A driverless stacker's battery slides out sideways through a window in the frame. The window needs a closure that one person opens in moments, for the battery's plug and the hand-lowering knob lie behind it.

Positions are x from the body's front face and z from the floor, on the frame's outer surface.

- Window: x 352 to 520, z 392 to 925.
- Tapped M6 holes in the 10 mm frame plate: x 385 and 500, z 376 and 941.
- Body cover: its edge runs at x 338, and its outer face stands 4 mm proud of the frame.
- Frame's rear edge: x 550.
- Isolator switch above: lower edge at z 975.
- The battery has its own restraint, so only knocks and handling load this part.
- Dry indoor use, rough treatment, 200 a year.

Since nothing leans on it, the hatch can be a flat sheet: 2 mm DC01, laser cut and powder coated. At 199 x 593 mm it weighs about 1.9 kg, easy to hold in one hand while the screws come out.

It overlaps the window by 30 mm above and below, which takes in the screw holes, by 11 mm in front and by 20 mm behind. The front edge stops 3 mm short of the cover, so the hatch comes off with the cover on. It also stays 10 mm inside the frame's rear edge and 20 mm below the isolator.

Lying on the frame, its face is 2 mm below the cover's; only the screw heads stand out. Four 6.6 mm holes suit M6 thumb screws, which need no tool. Corners have an 8 mm radius, and the outline is rounded to R0.5 for bare hands.

CAD program (FreeCAD, mm):

```python
"""Battery hatch. Comes off by four thumb screws, with the cover on; the battery's plug lies behind it"""

import FreeCAD as App
import Part
from FreeCAD import Vector

SKIN_T = 2
EDGE_BREAK = 0.5  # cut edges that a hand meets are ground and brushed to this radius before coating; small pieces are tumbled
HATCH_X, HATCH_Z = (341, 540), (362, 955)
HATCH_HOLES = [(x, z) for x in (385, 500) for z in (376, 941)]
CLEAR = {3: 3.4, 4: 4.5, 5: 5.5, 6: 6.6, 8: 9, 10: 11, 12: 13.5, 16: 17.5}  # ISO 273, medium


def holes(part, spots, d):
    """Round holes in the sheet."""
    return part.cut([Part.makeCylinder(d / 2, SKIN_T + 2, Vector(x, -1, z), Vector(0, 1, 0)) for x, z in spots])


def break_edges(part, t):
    """Rounds the outline, the windows and the slots of a sheet t thick on both faces."""
    # a round hole's rim is a single closed edge with one vertex, and stays sharp
    rims = [e for e in part.Edges if abs(e.CenterOfMass.y - t / 2) > t / 4 and len(e.Vertexes) == 2]
    return part.makeFillet(EDGE_BREAK, rims)


deburred = True

(front, rear), (low, high) = HATCH_X, HATCH_Z
hatch = Part.makeBox(rear - front, SKIN_T, high - low, Vector(front, 0, low))
corners = [e for e in hatch.Edges if abs(e.CenterOfMass.y - SKIN_T / 2) < 1e-6]
hatch = hatch.makeFillet(8, corners)
hatch = holes(hatch, HATCH_HOLES, CLEAR[6])
if deburred:
    hatch = break_edges(hatch, SKIN_T)

result = hatch
Part.show(result)
```
